To notice a stalled motor, a syringe pump counts light pulses from a part on the motor's 5 mm shaft, which turns at up to 300 rpm; a stall has to show within a tenth of a turn. Measured along the shaft from the motor bracket's front face, the pulley's hub begins at 7 mm, and a sensor slot 4.6 mm wide is centred at 6.3 mm, closed beyond 19 mm from the axis, with its beam 14 mm from the axis. The part carries no load but its own inertia, works in a dry housing and is needed 1,500 times a year.

Only 7 mm of shaft is free, so disc and hub are one piece, 6 mm long. It leaves 0.2 mm to the pulley and 0.8 mm to the bracket.

Aluminium is light on the shaft and opaque, and the part comes off the lathe with its holes drilled afterwards. The disc is 34 mm across and 1 mm thick. In the slot it has 1.8 mm on each side and 2 mm beyond its rim.

Twenty 2 mm holes on a 14 mm radius give a pulse every 18°, half the tenth of a turn allowed. The webs between them are 2π × 14 / 20 - 2 = 2.4 mm, so light and dark last about equally long.

The hub is 13 mm across, which gives an M3 set screw 4 mm of thread. One screw is enough, since the disc drives nothing.

The model, in CadQuery:

```python
"""Stall disc.

z = 0 is the disc's face beside the pulley, 6.8 mm from the motor bracket's front face, and z runs towards the bracket.
"""

import cadquery as cq

LEAD_IN = 0.3
SHAFT_D = 5
DISC_D, DISC_T, DISC_HUB_D, DISC_L, DISC_HOLE_D, DISC_HOLE_R, DISC_HOLES = 34, 1, 13, 6, 2, 14, 20
DISC_SET_Z = 3.5


hub = cq.Workplane("XY").circle(DISC_HUB_D / 2).extrude(DISC_L)
set_hole = cq.Workplane("YZ", origin=(0, 0, DISC_SET_Z)).circle(3 / 2).extrude(DISC_D / 2)

disc = (
    cq.Workplane("XY")
    .circle(DISC_D / 2)
    .extrude(DISC_T)
    .union(hub)
    .faces(">Z")
    .workplane()
    .hole(SHAFT_D)
    .faces(">Z")
    .edges()
    .chamfer(LEAD_IN)
    .faces("<Z")
    .workplane()
    .polarArray(DISC_HOLE_R, 0, 360, DISC_HOLES)
    .hole(DISC_HOLE_D)
    .cut(set_hole)
)

result = disc
```
